Beside the dart launcher of a toy car stands an upright support that carries the launcher's right trunnion and the fixed end of a link that guides the canopy. Taking x back from the front axle, height from the floor and distance out from the car's middle: the 4.95 mm trunnion is at x 184, height 93, with 2.25 mm between its shoulder, 30.3 out, and its screw head; the link, 6 mm thick with a 5.2 mm eye, turns at x 140, height 60, its inner face 38 out; a turning hub 8.5 mm across passes through at x 122, height 46.5. It is screwed from above, with 2.6 mm screws, to posts 22 mm high at x 150 and 178, 36 out, and takes some 20 N at each pivot; 100,000 a year.

Trunnion and hub pass through one plane, so the frame is a flat ABS plate, moulded 2 mm thick to leave the trunnion 0.25 mm of play between its shoulder and screw head. Its outline is a band round the hub, the two feet and the trunnion, with a window cut out of the middle to save plastic.

The trunnion stands 71 mm above the feet, and a 2 mm plate would sway. A rib 2 mm thick and 6.5 mm high runs up the rear edge to just below it. On its own the rib is roughly eight times as stiff sideways as the 8 to 9 mm strip of plate behind it.

The link's pivot is moulded on: a 7.4 mm post out to the link's face, then a 4.95 mm journal with a screw hole. At 20 N in the middle of the eye, the journal sees about 5 MPa.

The trunnion's hole is 5.2 mm, and the turning hub has 8.8. The feet have open slots instead of holes, so the mould needs no slides for them.

CAD program (CadQuery, mm):

```python
"""Right side frame. X runs back from the front axle, Y up from the floor and Z out from the car's middle; it is drawn for the left side and mirrored at the end, so that the right one lies toward -Z."""

import math
import cadquery as cq

DRAFT = 1  # degrees, on bosses, ribs and walls
SLOPE = math.tan(math.radians(DRAFT))
WALL = 1.6  # wall of chassis and gearboxes
CORNER = WALL / 2  # radius in inside corners
PILOT = 2.08
CLEAR = 2.9
JOURNAL = 5
EYE = 5.25
PLAY = 0.15  # end float of what turns under a screw's head
LEAD = 0.4  # lead-in on pivots, bores and sockets
CORE_DRAFT = 0.6  # degrees
CORE = math.tan(math.radians(CORE_DRAFT))  # draft of core pins
SHAFT = (122, 46.5)
GUIDE_ROOT = (140, 60)
ARM_Y = 38
CAM_T = 6
SIDE_Y, SIDE_T, SIDE_RIB, SIDE_FEET, SIDE_FOOT_Z = 30.4, 2, 6.5, [(150, 36), (178, 36)], 22
PIVOT = (184, 93)


def level_at(z):
    return cq.Workplane("XY", origin=(0, 0, z))


def rooted(feature, z, radius):
    """A boss or rib that stands on the face at z, with a fillet round its root; its foot lies in the wall."""
    bounds, level = feature.val().BoundingBox(), z - 0.02
    face = (
        cq.Workplane("XY")
        .box(bounds.xlen + 6, bounds.ylen + 6, 0.4, centered=False)
        .translate((bounds.xmin - 3, bounds.ymin - 3, level - 0.4))
    )
    root = cq.selectors.BoxSelector(
        (bounds.xmin - 1, bounds.ymin - 1, level - 0.1),
        (bounds.xmax + 1, bounds.ymax + 1, level + 0.1),
        boundingbox=True,
    )
    return feature.union(face).edges(root).fillet(radius).cut(face)


def strap(plane, *circles):
    """The outline of a band stretched round circles (x, y, r), given anticlockwise."""
    ways = []
    for (x0, y0, r0), (x1, y1, r1) in zip(circles, circles[1:] + circles[:1]):
        ways.append(math.atan2(y1 - y0, x1 - x0) - math.acos((r0 - r1) / math.hypot(x1 - x0, y1 - y0)))

    def rim(c, a):
        return (c[0] + c[2] * math.cos(a), c[1] + c[2] * math.sin(a))

    band = plane.moveTo(*rim(circles[0], ways[-1]))
    for k, circle in enumerate(circles):
        a, b = ways[k - 1], ways[k]
        if k:
            band = band.lineTo(*rim(circle, a))
        band = band.threePointArc(rim(circle, a + (b - a) % math.tau / 2), rim(circle, b))
    return band.close()


def lug(x, y, z, width, root, tip):
    """A foot that stands out along Z from root to tip, with an open slot for a screw along Y at z; its underside is at y."""
    slot = strap(
        cq.Workplane("XZ", origin=(0, y + 3, 0)),
        (x, z, CLEAR / 2),
        (x, tip + 2, CLEAR / 2 + 0.15),
    ).extrude(4)
    return (
        level_at(root)
        .center(x, y + 1.03)
        .rect(width, 2.14)
        .extrude(tip - root, taper=CORE_DRAFT)
        .cut(slot)
    )


def journal(at, root, shoulder, length):
    """A moulded pivot that stands out along Z."""
    step, tip = shoulder - 0.1, shoulder + length + PLAY
    boss, pivot = JOURNAL / 2 + 1.2, (JOURNAL - 0.05) / 2
    return (
        cq.Workplane("XZ", origin=(*at, 0))
        .polyline([
            (0, root),
            (boss + SLOPE * (step - root), root),
            (boss, step),
            (pivot + CORE * (tip - LEAD - step), step),
            (pivot, tip - LEAD),
            (pivot - LEAD / 2, tip),
            (0, tip),
        ])
        .close()
        .revolve(360, (0, 0), (0, 1))
    )


def make_side_frame():
    face, back = SIDE_Y + SIDE_T, SIDE_Y
    feet = [x for x, _ in SIDE_FEET]
    plan = (
        (*SHAFT, 7),
        (feet[0] - 3, SIDE_FOOT_Z + 1.7, 1.6),
        (feet[1] + 3, SIDE_FOOT_Z + 1.7, 1.6),
        (*PIVOT, 4.6),
    )
    rib = strap(
        level_at(face - 0.1),
        (feet[1] + 3.5, SIDE_FOOT_Z + 1.4, 1),
        (PIVOT[0] + 2.7, PIVOT[1] - 6, 1),
    ).extrude(SIDE_RIB + 0.1, taper=0.6)

    frame = strap(level_at(back), *plan).extrude(SIDE_T)
    window = strap(level_at(back), (153, 36, 4), (172, 36, 4), (175, 72, 3), (151, 52, 3)).extrude(SIDE_T)
    frame = frame.cut(window)

    for x, y in SIDE_FEET:
        frame = frame.union(lug(x, SIDE_FOOT_Z + 0.04, y, 7, face - 0.5, y + 3.5))

    rib_root = rooted(rib, face, CORNER).intersect(strap(level_at(back), *plan).extrude(SIDE_T + 1))
    frame = frame.union(rib).union(rib_root)
    frame = frame.union(rooted(journal(GUIDE_ROOT, face - 0.1, ARM_Y, CAM_T), face, CORNER))

    frame = frame.cut(level_at(back).center(*SHAFT).circle(8.8 / 2).extrude(SIDE_T))
    frame = frame.cut(level_at(back).center(*PIVOT).circle((EYE - 0.05) / 2).extrude(SIDE_T))

    # A cored hole, PILOT across at its mouth
    mouth = ARM_Y + CAM_T + PLAY
    depth = mouth - (back + 1.2)
    pilot = cq.Solid.makeCone(
        PILOT / 2, PILOT / 2 - CORE * depth, depth, cq.Vector(*GUIDE_ROOT, mouth), cq.Vector(0, 0, -1)
    )
    return frame.cut(cq.Workplane(obj=pilot))


result = make_side_frame().mirror("XY")
```
